A bench box of pipette tips needs its hinged cover. Heights z are from the bench; x and y are from the box's centre, front at −y.

The box is 122 × 85 mm outside, with its rim at z = 49. Hinge pins, 4 mm across, lie at y = 39.5, z = 33.5, from x = ±61.45 to ±63.7, with ramped ends. Fins at x = ±59.3 stop the cover at 142°; their faces run from y = 40.3, z = 24 to y = 45.1, z = 18.

The front catch is two spring cheeks, 6.8 mm wide overall. Beads at y = −47.4 make them 7.8 mm; their undersides are at z = 39.5.

Tips reach z = 60 and must not escape. Another box, 119.4 × 82.4 mm at its feet, stacks on top.

Loads: 17 N on the front edge when open, a 15 N pull when shut. One finger must unlatch it at 3 to 12 N. Steam at 121 °C. Volume: 500,000 a year, fitted by hand without fixtures.

One PP injection moulding can be shell, hinge and latch together, because PP folds repeatedly in thin section and stands the steam.

The shell is 125.4 × 89.4 × 20 mm with 1.2 mm walls. Front and side ribs land on the box's rim and put the ceiling at z = 62.3, 2.3 mm above the tips. The ears are 1.8 mm thick, with sloping grooves that ride over the pins' ramps. The rear wall lies on the fins just beside its corners, where it is 1.2 to 1.3 mm thick. With the cover open, 17 N square to it at the front edge, 84.2 mm from the pins' axis, presses the wall on the fins, about 13.4 mm from that axis, with 17 × 84.2/13.4 = 107 N, or some 53 N a fin. Whether the wall stands this needs a test.

The latch tab is moulded flat on two straps, 0.25 mm thick and 1.5 mm long. Its 7 mm window squeezes each bead in by 0.4 mm, and its lower edge holds under the cheeks. A 15 N pull puts 15/(2 × 5.25 × 0.25) = 5.7 MPa in the straps. Heels behind the tab lever it off the beads. The unlatching force needs a test.

The top is sunk 1 mm, with corner nibs to locate the next box's feet.

The part in CadQuery (millimetres):

```python
"""Lid, the right way up; z = 0 is its rim, 44.5 above the bench when shut."""

import cadquery as cq
from math import atan, cos, degrees, pi, radians, sin, tan

WALL, RIB = 1.2, 0.8
DRAFT = 1
BASE_DRAFT = 1.5
SLOPE = tan(radians(DRAFT))
PLAY = 0.25
BASE_L = 122
BASE_W = 85
BASE_H = 49
POST = 9.5
DIMPLE_D, DIMPLE_H = 7, 0.5
PIVOT_Y, PIVOT_Z = 39.5, 33.5  # far enough back for the lid's full rear skirt to swing clear
PIN_D = 4
STOP_L = 6
CATCH_Z = 39.5
LID_L, LID_W, LID_H = 125.4, 89.4, 19
LID_FRONT_R, LID_REAR_R = 5, 2
LID_Z = 44.5
STACK_RIM_H, PIP_D = 1, 2
EAR_R, EAR_LEAN, EAR_T, EAR_BLEND, EAR_LEAD = 5, 35, 1.8, 14, 1.1
LID_RIB_X, LID_RIB_PITCH, LID_RIB_FOOT, LID_RIB_ROOT = 35, 27, 1.6, 2.6
LATCH_W, LATCH_L, LATCH_R, EYE_W = 18.5, 16.5, 1.5, 7
STRAP_W, LUG_L = 5.25, 1.1
STRAP_L, STRAP_T = 1.5, 0.25  # living hinge
NIB_W, NIB_L, NIB_H = 4.5, 1.2, 2.5
STRAP_R = 2 * STRAP_L / pi  # folded, each strap is a quarter circle
FOLD_Z = (STRAP_T + STRAP_L) / 2 - STRAP_R
EYE_PLAY, EYE_LEAD, EYE_LAND = 1, 0.4, 0.3
HEEL_H, HEEL_L = 3.2, 4
EAR_Z = PIVOT_Z - LID_Z


def rounded_rect(length, width, radius):
    return cq.Sketch().rect(length, width).vertices().fillet(radius)


def lid_hull(inset, top):
    """The lid's walls, from its rim up to top. The rear corners keep their radius inside, which thickens them; the base's fins meet the thinner wall just beside them."""
    plan = (
        cq.Sketch()
        .rect(LID_L - 2 * inset, LID_W - 2 * inset)
        .vertices("<Y")
        .fillet(LID_FRONT_R - inset)
        .reset()
        .vertices(">Y")
        .fillet(LID_REAR_R)
        .reset()
    )
    return cq.Workplane("XY").placeSketch(plan).extrude(top, taper=DRAFT)


def lid_ear():
    """The right ear with its hole: thicker than the wall, into which it runs out above the rim."""
    inside, low = LID_L / 2 - WALL, EAR_Z - 2 * EAR_R
    first, last = 180 + EAR_LEAN, 360 - DRAFT
    start, middle, end = [
        (PIVOT_Y + EAR_R * cos(radians(a)), EAR_Z + EAR_R * sin(radians(a)))
        for a in (first, (first + last) / 2, last)
    ]
    ear = (
        cq.Workplane("YZ")
        .moveTo(*start)
        .threePointArc(middle, end)
        .lineTo(LID_W / 2, 0)
        .lineTo(LID_W / 2 - EAR_BLEND * SLOPE, EAR_BLEND)
        .lineTo(start[0], EAR_BLEND)
        .lineTo(start[0] + start[1] * tan(radians(EAR_LEAN)), 0)
        .close()
        .moveTo(PIVOT_Y, EAR_Z)
        .circle((PIN_D + PLAY) / 2)
        .extrude(LID_L, both=True)
    )
    section = ((0, 0), (0, low), (EAR_T, low), (EAR_T, STOP_L), (WALL, EAR_BLEND), (-WALL, EAR_BLEND), (-WALL, 0))
    ear = ear.intersect(
        cq.Workplane("XZ")
        .polyline([(inside + out - z * SLOPE, z) for out, z in section])
        .close()
        .extrude(LID_W, both=True)
    )
    # A sloping groove leads the pin from the ear's end to the hole
    end_z, hole_z = EAR_Z - EAR_R - 0.1, EAR_Z - PIN_D / 2
    groove = (
        cq.Workplane("XZ", origin=(0, PIVOT_Y, 0))
        .polyline([(inside, end_z), (inside - end_z * SLOPE + EAR_LEAD, end_z), (inside, hole_z)])
        .close()
        .extrude((PIN_D + PLAY) / 2, both=True)
    )
    return ear.cut(groove)


ceiling, land = LID_H - WALL, BASE_H - LID_Z
rib = (
    cq.Workplane("XY", origin=(0, 0, land))
    .rect(LID_RIB_FOOT + WALL / 2, RIB, centered=(False, True))
    .workplane(offset=ceiling - land)
    .rect(LID_RIB_ROOT + WALL / 2, RIB + (ceiling - land) * SLOPE, centered=(False, True))
    .loft()
)
heel = (
    cq.Workplane("XY", origin=(0, 0, -HEEL_H))
    .moveTo(0, -HEEL_H * SLOPE - RIB / 2)
    .rect(RIB, RIB)
    .workplane(offset=HEEL_H)
    .moveTo(0, -HEEL_L / 2)
    .rect(RIB + 2 * HEEL_H * SLOPE, HEEL_L)
    .loft()
)

lid = lid_hull(0, LID_H + STACK_RIM_H).edges(">Z").fillet(WALL / 2)
# The top is sunk inside a rim
lid = lid.cut(
    cq.Workplane("XY", origin=(0, 0, LID_H + STACK_RIM_H))
    .placeSketch(rounded_rect(LID_L - 2.5 * WALL, LID_W - 2.5 * WALL, LID_FRONT_R - WALL))
    .extrude(-STACK_RIM_H, taper=10 * DRAFT)
)
# Two nibs in each corner of the rim locate a foot of the next rack
shrink = 2 * (BASE_H * tan(radians(BASE_DRAFT)) - PLAY)
top = cq.Workplane("XY", origin=(0, 0, LID_H))
nibs = (
    top.rarray(BASE_L - 1.5 * POST, 1, 2, 1)
    .rect(RIB, LID_W - 2 * WALL)
    .extrude(STACK_RIM_H, combine=False)
    .union(
        top.rarray(1, BASE_W - 1.5 * POST, 1, 2)
        .rect(LID_L - 2 * WALL, RIB)
        .extrude(STACK_RIM_H, combine=False)
    )
    .cut(top.rect(BASE_L - shrink, BASE_W - shrink).extrude(STACK_RIM_H, combine=False))
)
lid = lid.union(nibs)
# Gate pip
lid = lid.union(
    cq.Workplane("XY", origin=(0, 0, LID_H)).circle(PIP_D / 2).extrude(STACK_RIM_H, taper=3 * DRAFT)
)
ear = lid_ear()
lid = lid.union(ear).union(ear.mirror("YZ"))
lid = lid.cut(lid_hull(WALL, ceiling).edges(">Z").fillet(WALL / 3))
lid = lid.union(
    cq.Workplane(
        obj=cq.Solid.makeCone(
            DIMPLE_D / 2 - WALL, DIMPLE_D / 2, DIMPLE_H / 2, cq.Vector(0, 0, ceiling - DIMPLE_H / 2)
        )
    )
)  # gate dimple
# Ribs that land on the base's rim
for x in (-LID_RIB_X, LID_RIB_X):
    lid = lid.union(rib.rotate((0, 0, 0), (0, 0, 1), 90).translate((x, (WALL - LID_W) / 2, 0)))
for y in (-LID_RIB_PITCH, 0, LID_RIB_PITCH):
    side_rib = rib.translate(((WALL - LID_L) / 2, y, 0))
    lid = lid.union(side_rib).union(side_rib.rotate((0, 0, 0), (0, 0, 1), 180))
# Those of the rear wall end higher, to swing past the rim
for x in (-LID_RIB_X, LID_RIB_X):
    lid = lid.union(rib.rotate((0, 0, 0), (0, 0, 1), -90).translate((x, (LID_W - WALL) / 2, PLAY)))

# Latch, moulded flat: it folds on two straps, and its eye snaps over the catch
eye = LUG_L + STRAP_L / 2 + LID_Z + FOLD_Z - CATCH_Z + EYE_PLAY
edge = (0, -LID_W / 2, 0)
latch_origin = (0, -LID_W / 2, STRAP_T - WALL)
latch = (
    cq.Workplane("XY", origin=latch_origin)
    .moveTo(0, -(LATCH_L + LUG_L + STRAP_L) / 2)
    .rect(LATCH_W, LATCH_L - LUG_L - STRAP_L)
    .extrude(WALL)
    .edges("|Z and <Y")
    .fillet(LATCH_R)
    .cut(
        cq.Workplane("XY", origin=latch_origin)
        .placeSketch(rounded_rect(EYE_W, 2 * eye, PLAY))
        .extrude(WALL)
    )
)
# The eye is flared toward the catch
latch = latch.cut(
    cq.Workplane("XY", origin=latch_origin)
    .placeSketch(rounded_rect(EYE_W + 2 * EYE_LEAD, 2 * (eye + EYE_LEAD), PLAY + EYE_LEAD))
    .extrude(WALL - EYE_LAND, taper=degrees(atan(EYE_LEAD / (WALL - EYE_LAND))))
)
# Two heels bear on the base's wall, so that a pull on the tab levers it off the beads and spares the straps
for x in (WALL - LATCH_W / 2, LATCH_W / 2 - WALL):
    latch = latch.union(heel.translate((x, -LID_W / 2 - LUG_L - STRAP_L, STRAP_T - WALL)))
lid = lid.union(latch)
# Each strap is a stiff lug and a short thin web
for length, thickness in ((LUG_L, WALL), (LUG_L + STRAP_L, STRAP_T)):
    lid = lid.union(
        cq.Workplane("XY", origin=edge)
        .center(0, (WALL / 2 - length) / 2)
        .rarray(LATCH_W - STRAP_W, 1, 2, 1)
        .rect(STRAP_W, length + WALL / 2)
        .extrude(thickness)
    )
# Thumb nib between the straps, with a pointed tooth under it
lid = lid.union(
    cq.Workplane("XY", origin=(0, -LID_W / 2 + (WALL / 2 - NIB_L) / 2, 0))
    .placeSketch(rounded_rect(NIB_W, NIB_L + WALL / 2, WALL / 2))
    .extrude(NIB_H, taper=3 * DRAFT)
)
lid = lid.union(
    cq.Workplane(obj=cq.Solid.makeCone(PLAY, PIP_D / 2, NIB_L, cq.Vector(0, -LID_W / 2, -NIB_L)))
)

result = lid
```
